The hollow lower arm of a robot has a round opening at the shoulder, through which two cable trunks enter on the joint's axis. Two like pieces close it together; this is one of them.

- The opening is 236 mm across. A machined face round it reaches 280 mm.
- Six M6 threads lie on a 258 mm circle, one of them on the line square to the joint between the two pieces.
- The trunks, 20 and 12 mm thick, pass near the middle, the smaller 18 mm off the axis. They twist as the arm swings 117.5° either way, and must not rub on metal.
- The harness is already in place, plugs and all, when the cover goes on, and stays there when it comes off.
- Splashes of oil and a hand's push, indoors.
- 600 pieces a year, two to an arm.

Since the harness is in place first, the cover closes round it from two sides. Each piece is half a ring, laser-cut from 3 mm DC01 sheet and painted. The two are the same part, turned by 180°, so there is one drawing and one spare.

The outer radius is 139 mm, which stays 1 mm inside the machined face. Three 6.6 mm holes fall on each half, at 0° and ±60°, so either half holds by itself while the other is off. The straight edge stops 0.2 mm short of the centre line, and the halves meet with a 0.4 mm gap and never bind.

The inner radius is 38 mm. Together the halves make a 76 mm hole, which takes a slit plastic bush. The bush covers the cut edge, and its wide bore leaves both trunks free to twist.

The part in build123d (millimetres):

```python
"""Shoulder cover."""

import math
from typing import NamedTuple
from build123d import *

SHEET = 3.04
PITCH = {3: 0.5, 4: 0.7, 5: 0.8, 6: 1, 8: 1.25, 10: 1.5, 12: 1.75, 16: 2}
TAP_DRILL = {3: 2.5, 4: 3.3, 5: 4.2, 6: 5, 8: 6.8, 10: 8.5, 12: 10.2, 16: 14}
CLEARANCE = {3: 3.4, 4: 4.5, 5: 5.5, 6: 6.6, 8: 9, 10: 11, 12: 13.5, 16: 17.5, 20: 22}
DRILL_POINT, JIG_DRILL_POINT, REAM_STOCK = 140, 118, 0.3
SHOULDER_COVER_D = 280
SHOULDER_COVER_Y = 272
HUB_BUSH_HOLE = 76
X, Y, Z = Vector(1, 0, 0), Vector(0, 1, 0), Vector(0, 0, 1)
CUT = Mode.SUBTRACT


def across(axis, station):
    """The plane square to an axis. Its coordinates are the other two, in the order x, y, z."""
    return {"x": Plane.YZ.offset(station), "y": Plane.XZ.offset(-station), "z": Plane.XY.offset(station)}[axis]


def point(axis, station, u=0.0, v=0.0):
    return across(axis, station).from_local_coords((u, v, 0))


def polar(r, angle, about=(0, 0)):
    return about[0] + r * math.cos(math.radians(angle)), about[1] + r * math.sin(math.radians(angle))


def mirrored(half):
    """An outline from its half on one side of the first axis."""
    return half + [(u, -v, *r) for u, v, *r in reversed(half)]


def outline(plane, corners):
    """A sketch through corners (u, v) or (u, v, radius)."""
    area = sum(a[0] * b[1] - b[0] * a[1] for a, b in zip(corners, corners[1:] + corners[:1]))
    with BuildSketch(plane) as sketch:
        Polygon(*[c[:2] for c in (corners if area > 0 else corners[::-1])], align=None)
        for u, v, *r in corners:
            if r and r[0]:
                fillet(sketch.vertices().sort_by_distance((u, v, 0))[0], r[0])
    return sketch.sketch


def circle(plane, d, at=(0, 0)):
    with BuildSketch(plane) as sketch, Locations(at):
        Circle(d / 2)
    return sketch.sketch


def raised(sketch, axis, length, edge, draft, mode):
    way = {"x": X, "y": Y, "z": Z}[axis]
    solid = extrude(sketch, amount=abs(length), dir=way * math.copysign(1, length), taper=draft, mode=Mode.PRIVATE)
    if edge:
        ends = solid.faces().filter_by(Axis((0, 0, 0), way))
        solid = solid.fillet(edge, ends.edges())
    add(solid, mode=mode)


def block(axis, start, end, corners, edge=0, draft=0, mode=Mode.ADD):
    """Extrudes an outline along an axis, with its rims rounded by edge."""
    raised(outline(across(axis, start), corners), axis, end - start, edge, draft, mode)


def barrel(axis, start, end, d, at=(0, 0), edge=0, draft=0, mode=Mode.ADD):
    raised(circle(across(axis, start), d, at), axis, end - start, edge, draft, mode)


class Holes(NamedTuple):
    places: list  # on the face
    way: Vector  # out of the face
    d: float
    depth: float
    thread: float = 0  # its length
    through: bool = False
    sink: tuple = ()  # counterbore: diameter, depth
    reamed: bool = False


def ring(axis, station, d, count, first=0.0, at=(0, 0)):
    return [point(axis, station, *polar(d / 2, first + 360 * k / count, at)) for k in range(count)]


def tapped(places, way, size, length, through=False):
    return Holes(places, way, size, length if through else length + 3 * PITCH[size], length, through)


def drill(*patterns):
    cutters = []
    for h in patterns:
        core = TAP_DRILL[h.d] if h.thread and h.thread < h.depth else h.d
        line = [(h.sink[0], 1), (h.sink[0], -h.sink[1]), (h.d, -h.sink[1])] if h.sink else [(h.d, 1)]
        line += [(h.d, -h.thread), (core, -h.thread)] if core != h.d else []
        end, angle = h.depth + h.through, DRILL_POINT
        if h.reamed and not h.through:
            line, core, angle = line + [(core, -end)], core - REAM_STOCK, JIG_DRILL_POINT
        line += [(core, -end), (0, -end - (not h.through) * core / 2 / math.tan(math.radians(angle / 2))), (0, 1)]
        cutter = revolve(outline(Plane.XZ, [(d / 2, z) for d, z in line]), Axis.Z, mode=Mode.PRIVATE)
        cutters += [cutter.moved(Plane(p, z_dir=h.way).location) for p in h.places]
    if cutters:
        add(cutters, mode=CUT)


SHOULDER_COVER_HOLES = tapped(ring("y", SHOULDER_COVER_Y, SHOULDER_COVER_D - 22, 6), Y, 6, 11)


class Flat(NamedTuple):
    """A laser-cut blank: an outline or a diameter, its holes (u, v, d), and those that are drilled afterwards."""
    shape: object
    holes: list
    thickness: float = SHEET
    drilled: list = []


def pierced(holes, plane):
    """Clearance holes in a cover on that plane, over a pattern of tapped ones."""
    return [(*tuple(plane.to_local_coords(p))[:2], CLEARANCE[holes.d]) for p in holes.places]


ON_SHOULDER = Plane((0, SHOULDER_COVER_Y, 0), x_dir=X, z_dir=Y)


def half_cover(d, holes, plane, seam=0.2):
    """A hub's cover is in two like halves, which close round the harness."""
    r, bush = d / 2 - 1, HUB_BUSH_HOLE / 2
    return Flat(mirrored([(bush, bush, bush - 0.3), (seam, bush), (seam, r), (r, r, r - 0.3)]), [hole for hole in pierced(holes, plane) if hole[0] > 0])


SHOULDER_COVER = half_cover(SHOULDER_COVER_D, SHOULDER_COVER_HOLES, ON_SHOULDER)
f = SHOULDER_COVER

with BuildPart() as piece:
    if isinstance(f.shape, list):
        block("z", 0, f.thickness, f.shape)
    else:
        barrel("z", 0, f.thickness, f.shape)
    for u, v, d in f.holes:
        barrel("z", 0, f.thickness, d, (u, v), mode=CUT)
    drill(*f.drilled)

result = piece.part
```
